Inside a plug's handle, three crimped joints and the end of the cord must be potted and tied to the hard pin carrier. Distances run back from the carrier's rear face.

- Joints on 3.2 mm pins at x ±7, z -2 and x 0, z +2, from 1 to 6 mm. The 3.4 mm cores start at 7.5 mm and draw together into a PVC jacket, 9.3 mm across, at 20.5 mm.
- The carrier has three pockets, 4 mm deep: two 3.6 mm round, one 7.4 x 3.6 mm. Over their deepest 2 mm, openings 3, 3 and 6 mm wide lead to a groove round the carrier. Its trimmed gate, 2.2 mm across at x 3.5, z 0, may stand 0.5 mm proud of the rear face.
- A PVC handle, 25.6 x 17.6 mm outside, is moulded over this part, from the groove back to 31 mm. Its skin should be even and near 3 mm, and must not slide on it.
- Cord pull 133 N; side load 1.3 Nm at 60 °C.
- Yearly need: 500,000.

PVC fuses both to the jacket and to the handle moulded over it, so this is a first shot of PVC, insert moulded over the wired carrier.

The block is 20 x 11.4 mm and 28 mm long. That leaves the handle 2.8 mm at the sides and 3.1 mm above and below, and still covers the jacket by 1 mm. It grips 7.5 mm of jacket; if it took the whole 133 N, the bond would see 133 / (π x 9.3 x 7.5) = 0.6 MPa.

PVC does not bond to the hard carrier, so the melt fills its three pockets and runs out through their openings as far as the groove's root. There it hooks behind the carrier's bead and offers fresh PVC for the handle to fuse to. Two blind holes beside the jacket, 2.6 mm across and 4 mm deep, key the handle against sliding. The sides lean 1° from a parting at mid height.

The model, in CadQuery:

```python
"""C14 premould.

y runs back from the plug's mating face; the carrier's rear face, from which the brief measures, is at y = 24.
"""

from math import cos, radians, sin, sqrt, tan
import cadquery as cq

POLE_PITCH, EARTH_OFFSET = 14, 4
POLES = {"Line": (POLE_PITCH / 2, -EARTH_OFFSET / 2), "Neutral": (-POLE_PITCH / 2, -EARTH_OFFSET / 2), "Earth": (0, EARTH_OFFSET / 2)}
DRAFT, PVC_DRAFT = 0.5, 1
GATE_STUB = 0.5  # how far a trimmed gate may stand proud
KEY_R = 1.2
SHROUD_L = 20
GRIP_L = 65
SPIGOT, SPIGOT_END, SPIGOT_R = (22.4, 14.4, 4.3), 24, 3  # carries the seam 9 mm round from a live pin to the hand
GROOVE_L, GROOVE_DEPTH = 2, 0.8  # round the spigot; the grip's rim locks in it
CORING_D, CORING_L, CORING_LOW, CORING_HIGH = 3.6, 7.4, -3, (5.3, 2.7)  # pockets between the pins
KEYHOLE_HIGH, KEYHOLE_LOW = 3, 6  # widths of the holes from these pockets out to the groove
PREMOULD, PREMOULD_END, PREMOULD_R = (20, 11.4, 4.2), 52, 2
PEG_D, PEG_L, PEG_PITCH, PEG_Y = 2.6, 4, 14.4, 46.5  # holes beside the jacket, into which the grip keys
BARREL_D, BARREL_BORE = 3.2, 2.1
BARREL_Y, BARREL_END = SPIGOT_END + 1, 30  # it stands free of the shroud, for the crimp die
CORD_D = 9.3
CORE_D, CORE_CIRCLE = 3.4, 2.1
WIRE_D = 1.5  # the strands as a crimp squeezes them, by 15%; beside it they are a loose bunch of 1.9
BARE_L, STRAIGHT_L, FAN_L, BUNDLE_L = 6.5, 1, 12, 5
EARTH_SAG = 1.8  # slack, so that the earth core is the last to take a pull


def forward(y):
    """A cross plane that looks toward the mating face."""
    return cq.Workplane("XZ", origin=(0, y, 0))


def rearward(y):
    """A cross plane that looks toward the cord."""
    return cq.Workplane(cq.Plane((0, y, 0), xDir=(-1, 0, 0), normal=(0, 1, 0)))


def both_sides(*right):
    """The corners of a symmetric outline, from its right half."""
    return [*right, *[(-x, z) for x, z in reversed(right)]]


def rounded_block(size, start, end, radius):
    """A PVC block, parted at mid height, with two key chamfers on top; it butts on the shroud, and is cut flat there."""
    w, h, key = size
    front = start - 1
    half = (
        cq.Workplane("XY")
        .center(0, (front + end) / 2)
        .rect(w, end - front)
        .extrude(h / 2, taper=PVC_DRAFT)
        .cut(cq.Workplane("XY", origin=(0, front, 0)).box(2 * w, 2, 2 * h))
    )

    def rounded(body):
        return body.edges().filter(lambda e: e.Center().y > start + 1 and e.Center().z > 0.1).fillet(radius)

    upper = rounded(half.edges("|Y and >Z").chamfer(key))
    lower = rounded(half).rotate((0, 0, 0), (0, 1, 0), 180)
    return upper.union(lower)


def stub(place, d):
    """Room for the most that is left of a gate; the PVC closes round the real stub"""
    return forward(SPIGOT_END).center(*place).circle(d / 2 + 0.1).extrude(-GATE_STUB)


def in_jacket(pole):
    """Where a core lies in the jacket, seen from the cord; the cores' lay and paper wrap are left out"""
    turn = radians({"Earth": 90, "Neutral": 210, "Line": 330}[pole])
    return CORE_CIRCLE * cos(turn), CORE_CIRCLE * sin(turn)


def tail(pole):
    """Where a core's insulation ends, and the places through which it turns in to the jacket."""
    (x, z), (u, v) = POLES[pole], in_jacket(pole)
    start = cq.Vector(-x, BARREL_Y + BARE_L, z)
    a = start + cq.Vector(0, STRAIGHT_L, 0)
    b = cq.Vector(-u, a.y + FAN_L, v)
    return [start, a, (a + b) * 0.5 - cq.Vector(0, 0, EARTH_SAG), b] if pole == "Earth" else [start, a, b]


def bare_conductors():
    return rearward(BARREL_Y).pushPoints(list(POLES.values())).circle(WIRE_D / 2).extrude(BARE_L)


def make_cord_end():
    """The length of cord that lies in one end: the jacket, and three cores that fan out of it."""
    end = cq.Workplane("XY")
    for pole in POLES:
        start, *fan = tail(pole)
        path = cq.Workplane("XY", origin=start.toTuple()).vLine(STRAIGHT_L)
        for a, b in zip(fan, fan[1:]):
            half = (b - a) * 0.5
            path = path.tangentArcPoint(half).tangentArcPoint(half)
        end = end.union(cq.Workplane("XZ", origin=start.toTuple()).circle(CORE_D / 2).sweep(path))
    # the gap between the cores, too narrow for the melt, is drawn solid
    end = end.union(forward(b.y).circle(CORE_CIRCLE).extrude(BUNDLE_L))
    return end.union(rearward(b.y).circle(CORD_D / 2).extrude(GRIP_L - b.y))


SHROUD_GATE = (POLE_PITCH / 4, 0), 2.2  # place and diameter


def pins():
    """Line, neutral and earth pin in their places; POLES gives these as seen from the cord."""
    places = list(POLES.values())
    shanks = rearward(SPIGOT_END).pushPoints(places).circle(BARREL_D / 2).extrude(BARREL_Y - SPIGOT_END)
    # the barrel is closed on the conductor, to a hexagon of the same metal
    barrels = (
        rearward(BARREL_Y)
        .pushPoints(places)
        .polygon(6, 2 * 0.55 * sqrt(BARREL_D**2 - BARREL_BORE**2 + WIRE_D**2))
        .extrude(BARREL_END - BARREL_Y)
    )
    return shanks.union(barrels)


def coring():
    """Three pockets in the spigot, which the premould fills."""
    return (
        forward(SPIGOT_END)
        .pushPoints(both_sides(CORING_HIGH))
        .circle(CORING_D / 2)
        .moveTo(0, CORING_LOW)
        .slot2D(CORING_L, CORING_D)
        .extrude(SPIGOT_END - SHROUD_L, taper=DRAFT)
    )


def groove_root():
    """The six-sided section; its sides lean in from the parting line."""
    w, h, key = SPIGOT[0] / 2 - GROOVE_DEPTH, SPIGOT[1] / 2 - GROOVE_DEPTH, SPIGOT[2]
    lean = tan(radians(PVC_DRAFT))
    return (
        rearward(SHROUD_L)
        .polyline(both_sides((w - h * lean, -h), (w, 0), (w - (h - key) * lean, h - key), (w - key, h)))
        .close()
        .extrude(GROOVE_L)
        .edges("|Y")
        .filter(lambda e: e.Center().z > 1)
        .fillet(KEY_R)
        .edges("|Y and <Z")
        .fillet(SPIGOT_R - GROOVE_DEPTH)
    )


def keyholes():
    """The premould hooks behind the spigot's bead through these and fuses to the grip's rim, which then can't roll out of its groove."""
    x, z = CORING_HIGH
    h = SPIGOT[1]
    return (
        rearward(SHROUD_L)
        .pushPoints(both_sides((x, z + h / 2)))
        .rect(KEYHOLE_HIGH, h)
        .moveTo(0, CORING_LOW - h / 2)
        .rect(KEYHOLE_LOW, h)
        .extrude(GROOVE_L)
        .intersect(groove_root())
    )


def premould_form():
    """The first shot pots the crimps and ties the jacket to the shroud, so that the grip is a skin of about 3 mm."""
    pegs = (
        cq.Workplane("XY", origin=(0, 0, -PREMOULD[1] / 2))
        .pushPoints(both_sides((PEG_PITCH / 2, PEG_Y)))
        .circle(PEG_D / 2)
        .extrude(PEG_L, taper=PVC_DRAFT)
    )
    return (
        rounded_block(PREMOULD, SPIGOT_END, PREMOULD_END, PREMOULD_R)
        .union(coring())
        .union(keyholes())
        .cut(pegs)
    )


result = (
    premould_form()
    .cut(stub(*SHROUD_GATE))
    .cut(pins())
    .cut(bare_conductors())
    .cut(make_cord_end())
)
```
